Two limit switches end the stroke of a recliner's actuator. They need a carrier that slides into the hollow guide track, 60,000 a year.

Datum: the track's gearbox end, on the lead screw's axis; y along the track, z up. Inside, the track is 29.4 mm wide, and its upper corners are rounded to 1.5 mm. Its roof is at z 20.5, and ledges at z 18.6 reach in to x ±11.8. Stops stand at y 0 and 476.5.

The switches are 6.4 mm thick, with two 2.35 mm holes 9.5 mm apart along y, at x 3.1. Their middles belong at y 67 and 450, and a cam on the negative-x side pushes their levers. A nut of 10.7 mm radius travels below. Two 1.8 mm wires run the length near x 13 and must stay off it; one of them crosses to the switches on the way.

At the far end, the lead's sleeve locks sideways in a wall at y 480 to 482.5. Its entry window spans x -4.1 to 6.2, z 12.3 to 21.7. Once locked, its flange stands at y 477.5 to 480, from x 4.5 on. Fill the window beside the flange, up to z 20.5, so that it can't slip out. Lever forces are a few newtons.

The two switches set the stroke, so the distance between them must not drift. I mould the carrier in PBT-GF30, because polyamide would swell with moisture over a length of 475 mm.

It is a strip 29 mm wide and 1.5 mm thick that lies over the ledges, with 0.2 mm of play at the sides, above and below, and 0.6 mm at each end. Its upper edges are bevelled.

Each switch sits on two 2.2 mm pegs that pass right through it. Their ends are staked hot into 4 mm heads, which saves four screws in a place with little room.

A fin 1.2 mm thick hangs 9 mm down at x 10.5. It makes a duct 3.6 mm wide against the track's wall, where both wires run clear of the nut. The fin stops 26 mm either side of the near switch and 26 mm before the far one, so the switches' wire can cross. At the far end a tongue with a 6 mm lip reaches into the wall's window and locks the lead's sleeve.

The model, in CadQuery:

```python
"""Switch carrier. Its pegs are staked hot over the switches.

The origin is at the track's gearbox end, with z 0 on the strip's underside, which lies 18.8 mm above the lead screw's axis.
RETRACTED, EXTENDED, TRACK_Y, CAP_Y and SWITCH_Y count from the actuator's clevis pin, 68.5 mm before that end.
"""

import cadquery as cq

DRAFT = 0.5
STROKE = 345
RETRACTED = 155  # slider's centre from the clevis pin
EXTENDED = RETRACTED + STROKE
TRACK_Y = (68.5, 545)  # both ends sit in sockets
TRACK_L = TRACK_Y[1] - TRACK_Y[0]
TRACK_W = 33
TRACK_WALL = 1.8
CAP_Y = (537, 551)
GROMMET = (9.5, 17)
GROMMET_NECK, GROMMET_FLANGE = (6.5, 6), (10, 9, 2.5)  # both are square, against twist
KEYHOLE_PLAY = 0.2  # round the flange, in the window by which it enters
KEYHOLE_X = GROMMET[0] - (GROMMET_NECK[0] + GROMMET_FLANGE[0]) / 2 - KEYHOLE_PLAY
CAM_L = 62
CAM_RAMP = 8
CARRIER_T = 1.5
CARRIER_BEVEL = 0.9
CARRIER_SIDE_PLAY, CARRIER_END_PLAY = 0.2, 0.6
CARRIER_W = TRACK_W - 2 * (TRACK_WALL + CARRIER_SIDE_PLAY)
FIN_X, FIN_T, FIN_H, FIN_GAP, SHORT_FIN_L = 10.5, 1.2, 9, 26, 24
TONGUE_X, TONGUE_H = (KEYHOLE_X - GROMMET_FLANGE[0] / 2, GROMMET[0] - GROMMET_FLANGE[0] / 2 - KEYHOLE_PLAY), 6  # it shuts the end cap's window and locks the grommet
SWITCH_T = 6.4
SWITCH_HOLE_PITCH = 9.5
SWITCH_HOLE_H = 2.9
PEG_D, STAKE_D, STAKE_H = 2.2, 4, 1
LEVER_PIVOT = (-8.5, 9.9)
SWITCH_X = 6
TRIP_REACH = 10  # the cam's crest runs along the lever, and opens the switch this far from the pivot
TRIP = CAM_L / 2 - CAM_RAMP - TRIP_REACH - LEVER_PIVOT[0]  # the switch from the slider's centre as it opens
COAST = (2, 3)  # the slider runs on 2 mm at 24 V; before the end cap it has room for the 3 mm of a 29 V adapter
SWITCH_Y = (RETRACTED + COAST[0] - TRIP, EXTENDED - COAST[1] + TRIP)
SIDES = (-1, 1)
PEGS = [(SWITCH_X - SWITCH_HOLE_H, y - TRACK_Y[0] + side * SWITCH_HOLE_PITCH / 2) for y in SWITCH_Y for side in SIDES]


def drafted_wall(x0, x1, y0, y1, height):
    """A wall down from the strip's underside, with mould draft: it narrows as it leaves its plane."""
    return (
        cq.Workplane("XY")
        .center((x0 + x1) / 2, (y0 + y1) / 2)
        .rect(x1 - x0, y1 - y0)
        .extrude(-height, taper=DRAFT)
    )


def carrier_moulding(peg_l):
    """A strip under the track's roof, with pegs for the switches, a fin that keeps the wires off the nut, and a tongue beside the lead's grommet."""
    ends = (CARRIER_END_PLAY, TRACK_L - CARRIER_END_PLAY)
    tip = CAP_Y[1] - TRACK_Y[0] - CARRIER_END_PLAY
    near, far = (y - TRACK_Y[0] for y in SWITCH_Y)
    outline = (
        cq.Sketch()
        .push([(0, sum(ends) / 2)])
        .rect(CARRIER_W, ends[1] - ends[0])
        .reset()
        .vertices()
        .fillet(2)
        .reset()
        .push([(sum(TONGUE_X) / 2, (ends[1] - 1 + tip) / 2)])
        .rect(TONGUE_X[1] - TONGUE_X[0], tip - ends[1] + 1)
        .reset()
        .clean()
    )
    carrier = (
        cq.Workplane("XY")
        .placeSketch(outline)
        .extrude(CARRIER_T, taper=2)
        .faces(">Z")
        .edges()
        .chamfer(CARRIER_BEVEL)
    )
    for y0, y1 in ((near - FIN_GAP - SHORT_FIN_L, near - FIN_GAP), (near + FIN_GAP, far - FIN_GAP)):
        carrier = carrier.union(drafted_wall(FIN_X - FIN_T / 2, FIN_X + FIN_T / 2, y0, y1, FIN_H))
    tongue = drafted_wall(*TONGUE_X, tip - FIN_T, tip, TONGUE_H).union(
        drafted_wall(TONGUE_X[1] - FIN_T, TONGUE_X[1], ends[1], tip, TONGUE_H)
    )
    pegs = cq.Workplane("XY").pushPoints(PEGS).circle(PEG_D / 2).extrude(-peg_l)
    return carrier.union(tongue).union(pegs)


stakes = (
    cq.Workplane("XY", origin=(0, 0, -SWITCH_T))
    .pushPoints(PEGS)
    .circle(STAKE_D / 2)
    .extrude(-STAKE_H)
)

result = carrier_moulding(SWITCH_T).union(stakes)
```
